Two diaphragms of a gas-driven pump work as a pair, and this part joins them. Sizes are from its middle, along its axis.

- Slides in two bronze bushes of 16.02 mm bore, between 28 and 48 mm out on each side, and through a 16 mm U-cup just outside each bush.
- Each end meets a copper washer, 10 x 16 x 1, at 78 mm. An M10 stud from the diaphragm's plate enters 16 mm past that face.
- A rubber bumper with a 15.5 mm bore is pushed over each end.
- Stroke 32 mm, 550 strokes a minute or more.
- Worst pull 9.8 kN, when gas acts on one diaphragm with no liquid against it.
- Natural gas on both seals, possibly damp. 2,000 needed a year.

This is a tension member that is also a sealing surface. Martensitic stainless 420 resists damp gas and takes a ground finish. I start from bright bar, face, chamfer and tap both ends, then grind the outside along its whole length.

Ground to 15.95 mm, it has 0.07 mm of play in the bushes. The length is 156 mm, so that both end faces meet their washers.

Each end has an M10 thread 20 mm deep, which takes the 16 mm of stud with room to spare. The weakest section is the ring round that thread: π/4 × (15.95² - 10²) = 121 mm², so 9.8 kN gives 81 MPa.

The U-cups and bumpers have to pass over the ends, so each carries a slim lead-in, 0.5 mm deep over 1.2 mm of length. There are no shoulders or flats, and the rod can go in from either side.

CAD program (CadQuery, mm):

```python
"""Rod."""

import cadquery as cq

PITCH = {6: 1, 8: 1.25, 10: 1.5}
TAP_DRILL = {6: 5, 8: 6.8, 10: 8.5}
HUB_X = 59
STROKE = 32
ROD_D, ROD_PLAY, ROD_LEAD, BUMPER_L = 16, 0.05, (0.5, 1.2), 4
PLATE_X = HUB_X + BUMPER_L + STROKE / 2
ROD_X = PLATE_X - 1
ROD_THREAD = (10, 20)


def tap(body, face, d, depth):
    """Blind threads, drilled two pitches deeper."""
    return (
        body.faces(face)
        .workplane(origin=(0, 0, 0))
        .cboreHole(TAP_DRILL[d], d, depth, depth + 2 * PITCH[d])
    )


r, (bevel, lead) = (ROD_D - ROD_PLAY) / 2, ROD_LEAD
rod = (
    cq.Workplane("XZ")
    .polyline([
        (0, -ROD_X),
        (r - bevel, -ROD_X),
        (r, lead - ROD_X),
        (r, ROD_X - lead),
        (r - bevel, ROD_X),
        (0, ROD_X),
    ])
    .close()
    .revolve(360, (0, 0, 0), (0, 1, 0))
)
for end in ">Z", "<Z":
    rod = tap(rod, end, *ROD_THREAD)

result = rod
```
